- Last gear of a floor robot's side brush drive. It turns the brush at 160 rpm, with 0.025 N m in use and 0.08 N m at a jam.
- Datum: upper face of the bearing sleeve, on the brush's upright axis; heights positive upward.
- Sleeve: bore 6.75 mm at the top, narrowing by 0.5° a side, down to −16.35.
- Driving pinion: 10 teeth, module 0.5, profile shift +0.3, axis 16.45 mm away, from +0.15 to +4.55, at 893 rpm. The larger wheel above it starts at +4.55.
- On the brush's own axis, a motor pinion 6.3 mm across ends at +4.35. Two fixed pegs, 5.8 mm off the axis, also end there and take upward thrust.
- Brush: a socket 4.08 mm square at −17.75, narrowing by 0.6° a side, down to −23.55, with snap recesses in two opposite sides at −20.95. The owner pulls it off by hand.
- Grease above, dust below.
- 200,000 a year.

893 to 160 rpm from 10 teeth asks for 56. Gear, shaft and brush post are one acetal moulding: it slides well in the sleeve and is springy enough for a snap.

The teeth are 4 mm wide. At a jam they carry 80 / 14 = 5.7 N, which is light. A 1.8 mm web and a hollow shaft keep the sections even, so the gear stays round. The shaft starts at 6.6 mm and has the sleeve's 0.5° draft, so the play is the same all the way down.

The post is 4 mm square, with a 2 mm slot that leaves two prongs, each 1 mm thick. Their barbs stand out 0.28 mm from the drafted sides, which is 0.24 mm more than the play. From the shaft's end to its barb a prong is 3.2 mm long, and at the root it is 1.04 mm thick. Squeezed into the socket, it strains by about 1.5 × 1.04 × 0.24 / 3.2² = 3.7%, close to the 4% or so that acetal takes again and again.

The square post enters the socket in four positions, but with recesses in two sides the barbs find them in only two. A quarter turn off, the brush doesn't click and only friction holds it. So the brush's designer is asked for the same recess in all four sides of the socket: 2.6 mm wide and 0.27 mm deep, at −20.95. The post keeps its two barbs, 2.4 mm wide, which then find a pair of recesses in every position.

Pegs and motor pinion end at the same height. A recess of 7.2 mm, 0.8 mm deep, makes sure that a brush pushed upward bears on the pegs and not on the spinning pinion.

CAD program (CadQuery, mm):

```python
"""Brush gear. Heights count from the floor: the brief's datum, the sleeve's upper face, is at z = 28.05."""

import math
import cadquery as cq

DRAFT = 0.6
SHIFT, BACKLASH, PRESSURE_ANGLE = 0.3, 0.2, 20  # backlash as a share of the module
BRUSH_TOP = 10.3
BRUSH_STAGE = (0.5, 10, 56)
BRUSH_LOW_PLANE = (28.1, 32.1)
BRUSH_JOURNAL = 6.6
BRUSH_POST = 4
BRUSH_POST_LOW = 6.4
POST_SLOT, POST_BARB, POST_BARB_Z = 2, 0.25, 7.1  # the brush clicks onto its slotted post


def polar(r, angle):
    return r * math.cos(math.radians(angle)), r * math.sin(math.radians(angle))


def teeth(stage, wheel, z0, z1):
    """Involute teeth of a stage's pinion or wheel, with a tooth on +x. The wheel gives the backlash."""
    module, count, shift = stage[0], stage[1 + wheel], -SHIFT if wheel else SHIFT
    pressure, pitch = math.radians(PRESSURE_ANGLE), module * count / 2
    base, tip, root = pitch * math.cos(pressure), pitch + module * (1 + shift), pitch - module * (1.25 - shift)
    thick = (math.pi / 2 + 2 * shift * math.tan(pressure) - wheel * BACKLASH) / count + math.tan(pressure) - pressure

    def flank(r, way, turn=0):
        angle = math.acos(min(base / r, 1))
        return polar(r, turn + way * math.degrees(thick - math.tan(angle) + angle))

    middle, step = (max(base, root) + tip) / 2 - 0.2 * module, 360 / count
    outline = cq.Workplane("XY", origin=(0, 0, z0)).moveTo(*flank(root, -1))
    for k in range(count):
        turn = k * step
        outline = (
            outline.threePointArc(flank(middle, -1, turn), flank(tip, -1, turn))
            .lineTo(*flank(tip, 1, turn))
            .threePointArc(flank(middle, 1, turn), flank(root, 1, turn))
            .lineTo(*flank(root, -1, turn + step))
        )
    return outline.close().extrude(z1 - z0)


def gear_wheel(stage, z0, z1, hub):
    """A toothed rim with a web at z1 and a hub; the recess opens at z0."""
    recess = (
        cq.Workplane("XY", origin=(0, 0, z0))
        .circle((stage[0] * (stage[2] - 3) - 3.2) / 2)
        .circle(hub / 2)
        .extrude(z1 - 1.8 - z0)
    )
    return teeth(stage, 1, z0, z1).cut(recess)


def post_barbs():
    face, z = BRUSH_POST / 2 - 0.1, POST_BARB_Z
    barb = (
        cq.Workplane("XZ")
        .polyline([(face, z - 0.6), (BRUSH_POST / 2 + POST_BARB, z), (face, z + 0.45)])
        .close()
        .extrude(1.2, both=True)
    )
    return barb.mirror("YZ", union=True)


low, high = BRUSH_LOW_PLANE

# journal and post, drafted downwards
journal = (
    cq.Workplane("YX", origin=(0, 0, low))
    .circle(BRUSH_JOURNAL / 2)
    .extrude(low - BRUSH_TOP, taper=0.5)
)
post = (
    cq.Workplane("YX", origin=(0, 0, BRUSH_TOP))
    .placeSketch(cq.Sketch().rect(BRUSH_POST, BRUSH_POST).vertices().fillet(0.5))
    .extrude(BRUSH_TOP - BRUSH_POST_LOW, taper=DRAFT)
)
slot = (
    cq.Workplane("XY", origin=(0, 0, BRUSH_POST_LOW - 0.1))
    .rect(POST_SLOT, BRUSH_POST + 1)
    .extrude(BRUSH_TOP + 0.3 - (BRUSH_POST_LOW - 0.1), taper=DRAFT)
)
bore = (
    cq.Workplane("YX", origin=(0, 0, high))
    .circle(3.2 / 2)
    .extrude(high - (BRUSH_TOP + 1.5), taper=DRAFT)
)
# keeps the brush's thrust off the pinion above
relief = cq.Workplane("YX", origin=(0, 0, high)).circle(7.2 / 2).extrude(0.8)

result = (
    gear_wheel(BRUSH_STAGE, low, high, BRUSH_JOURNAL + 2)
    .union(journal)
    .union(post)
    .union(post_barbs())
    .cut(slot)
    .cut(bore)
    .cut(relief)
)
```
